A hobby servo's case is closed from below by this part, which also backs the circuit board and holds the rubber sleeve of the lead. All heights are above the servo's base plane, and x runs from mid-length toward the lead.

- Joins the case at z 4.3: outline 40.6 x 20.5 mm, corner radius 0.9, walls 1.1 mm thick. The two must not shift sideways.
- Four 2 mm screws pass upward at x ±17.85, y ±7.8. Their heads, 3.6 mm across and 1.3 high, bear at z 1.7 and may not stand below the base.
- Circuit board, 17.2 mm wide, underside at z 5.2; it may be pushed down from above. Motor terminals reach down to z 4.1.
- The sleeve leaves through the end wall at y 0. Its neck is 6.4 x 2.8 mm, 2.5 long from the outer face inward, and is pressed down by the case at z 4.3.
- Quantity: 50,000 a year. Tools should open straight.

The part is a shallow tray, so I mould it in PA6-GF30 with a 1.2 mm floor and everything inside facing up, which needs no slides.

Lips 0.8 mm high enter the case along both sides and at the end away from the lead, with 0.05 mm of play. The lead's end has none, because the sleeve sits there, so only the screws in their 2.2 mm holes limit a shift that way. The walls thicken under the lips to carry them.

The corners are cut away to z 1.7 for the screw heads, which then end 0.4 mm above the base.

Four posts rise to z 5.1 under the board's long edges. The 0.1 mm gap keeps them from forcing the board up when the screws are tightened, yet they back it if it is pushed.

For the sleeve I cut a notch 6.2 mm wide and 2.6 deep, smaller than its neck, so the rubber is squeezed. One thin wall would give it little to sit in, so a saddle behind the wall makes the notch 2.5 mm long, with a 1.7 mm cheek on each side.

CAD program (FreeCAD, mm):

```python
"""Bottom cover."""

import math
import FreeCAD as App
import Part
from FreeCAD import Vector

CASE_L = 40.6
CASE_W = 20.5
CORNER_R = 0.9
WALL, INSIDE_R = 1.1, 0.3
DRAFT = 0.5
PLAY = 0.05  # between the lips and the case
LEAD_IN = 0.2
LOW_SEAM_Z = 4.3
SCREW_X, SCREW_Y = 17.85, 7.8
SCREW_PLACES = [(i * SCREW_X, j * SCREW_Y) for i in (-1, 1) for j in (-1, 1)]
SCREW_CLEAR_D = 2.2
COLUMN_R = 2
ROOF_DRAFT = 2
RIB_T = 1.3
CRADLE_X = -3.6
POT_RIBS_X = (6, 12.6)
FLOOR_T = 1.2
BASE_EDGE_R = 0.9
NOTCH_H, NOTCH_SIZE = 1.7, 4.6
LIP_T, LIP_H, LIP_L, END_LIP_L = 0.8, 0.8, 28, 8
BOARD_POST_Y, BOARD_PLAY = 7.6, 0.1
SADDLE_W = 9.6
BOARD_Z = 5.2
GROMMET_NECK_W, GROMMET_NECK_H, GROMMET_NECK_L, GROMMET_NECK_R = 6.2, 2.6, 2.5, 0.3  # clamped between a saddle of the bottom cover and the middle case


def rectangle(x, y, length, width, r=0):
    """The corners (x, y, radius) of a rectangle centred at x, y, counterclockwise."""
    return [(x + i * length / 2, y + j * width / 2, r) for i, j in ((-1, -1), (1, -1), (1, 1), (-1, 1))]


def outline(corners, z, inset=0):
    """A wire at that height through square corners (x, y, radius), counterclockwise, moved inward by inset."""
    points = [Vector(x, y, z) for x, y, r in corners]
    bends = []
    for i, (x, y, r) in enumerate(corners):
        p = points[i]
        a = (p - points[i - 1]).normalize()
        b = (points[(i + 1) % len(points)] - p).normalize()
        turn = a.cross(b).z  # 1 at an outer corner, -1 at an inner one
        p = p + (b - a) * (turn * inset)
        if r:
            r -= turn * inset
        middle = p + (b - a) * (r * (1 - math.sqrt(0.5)))
        bends.append((p - a * r, middle, p + b * r, r))
    edges = []
    for (start, middle, end, r), following in zip(bends, bends[1:] + bends[:1]):
        if r:
            edges.append(Part.Arc(start, middle, end).toShape())
        edges.append(Part.LineSegment(end, following[0]).toShape())
    return Part.Wire(edges)


def drafted(corners, z0, z1, draft=DRAFT):
    """A solid with that outline at z0, that narrows toward z1."""
    inset = abs(z1 - z0) * math.tan(math.radians(draft))
    return Part.makeLoft([outline(corners, z0), outline(corners, z1, inset)], True, True)


def edges_at(shape, z):
    """The edges that lie at that height."""
    return [e for e in shape.Edges if all(abs(v.Z - z) < 1e-4 for v in e.Vertexes)]


def grommet_notch():
    """The notch for the grommet's neck, which runs along x through the bottom cover's wall and saddle."""
    notch = Part.makeBox(
        GROMMET_NECK_L + 3 * WALL, GROMMET_NECK_W, 2 * GROMMET_NECK_H,
        Vector(CASE_L / 2 - GROMMET_NECK_L - WALL, -GROMMET_NECK_W / 2, LOW_SEAM_Z - GROMMET_NECK_H))
    return notch.makeFillet(GROMMET_NECK_R, [e for e in notch.Edges if e.BoundBox.XLength > 1])


lip_x, lip_y = CASE_L / 2 - WALL - PLAY, CASE_W / 2 - WALL - PLAY
cover = drafted(rectangle(0, 0, CASE_L, CASE_W, CORNER_R), LOW_SEAM_Z, 0)

# corner reliefs for the screw heads
reliefs = [
    drafted(rectangle(i * CASE_L / 2, j * CASE_W / 2, 2 * NOTCH_SIZE, 2 * NOTCH_SIZE, COLUMN_R), 0, NOTCH_H, ROOF_DRAFT)
    for i in (-1, 1) for j in (-1, 1)
]
for relief in reliefs:
    cover = cover.cut(relief)
cover = cover.removeSplitter()
cover = cover.makeFillet(
    BASE_EDGE_R,
    [e for e in edges_at(cover, 0) if abs(e.CenterOfMass.x) < 1 or abs(e.CenterOfMass.y) < 1])

# the walls thicken under the lips
left, right, side = -lip_x + LIP_T, lip_x + PLAY, lip_y - LIP_T
column_x, column_y = CASE_L / 2 - NOTCH_SIZE - WALL, CASE_W / 2 - NOTCH_SIZE - WALL
tray = [
    (right, -column_y, 2 * INSIDE_R),
    (right, column_y, 2 * INSIDE_R),
    (column_x, column_y, COLUMN_R + WALL),
    (column_x, side, 2 * INSIDE_R),
    (-column_x, side, 2 * INSIDE_R),
    (-column_x, column_y, COLUMN_R + WALL),
    (left, column_y, 2 * INSIDE_R),
    (left, -column_y, 2 * INSIDE_R),
    (-column_x, -column_y, COLUMN_R + WALL),
    (-column_x, -side, 2 * INSIDE_R),
    (column_x, -side, 2 * INSIDE_R),
    (column_x, -column_y, COLUMN_R + WALL),
]
cover = cover.cut(drafted(tray, LOW_SEAM_Z, FLOOR_T)).removeSplitter()
cover = cover.makeFillet(INSIDE_R, edges_at(cover, FLOOR_T))

# lips that enter the middle case
lips = [rectangle(0, j * (lip_y - (LIP_T - PLAY) / 2), LIP_L, LIP_T - PLAY) for j in (-1, 1)]
lips.append(rectangle(-lip_x + (LIP_T - PLAY) / 2, 0, LIP_T - PLAY, END_LIP_L))
cover = cover.multiFuse([drafted(lip, LOW_SEAM_Z, LOW_SEAM_Z + LIP_H, ROOF_DRAFT) for lip in lips]).removeSplitter()

# posts that back the board, which hangs on the motor's terminals
posts = [
    rectangle(x, j * (BOARD_POST_Y + lip_y - LEAD_IN) / 2, RIB_T, lip_y - LEAD_IN - BOARD_POST_Y)
    for x in (CRADLE_X, POT_RIBS_X[-1]) for j in (-1, 1)
]
cover = cover.multiFuse([drafted(post, FLOOR_T, BOARD_Z - BOARD_PLAY) for post in posts]).removeSplitter()

for x, y in SCREW_PLACES:
    cover = cover.cut(Part.makeCylinder(SCREW_CLEAR_D / 2, LOW_SEAM_Z - NOTCH_H, Vector(x, y, NOTCH_H)))

# saddle, with a cheek on each side of the grommet's neck
saddle_l = GROMMET_NECK_L - WALL / 2
saddle = rectangle(CASE_L / 2 - GROMMET_NECK_L + saddle_l / 2, 0, saddle_l, SADDLE_W)
cover = cover.fuse(drafted(saddle, FLOOR_T, LOW_SEAM_Z)).removeSplitter()
cover = cover.cut(grommet_notch()).removeSplitter()

result = cover
Part.show(result)
```
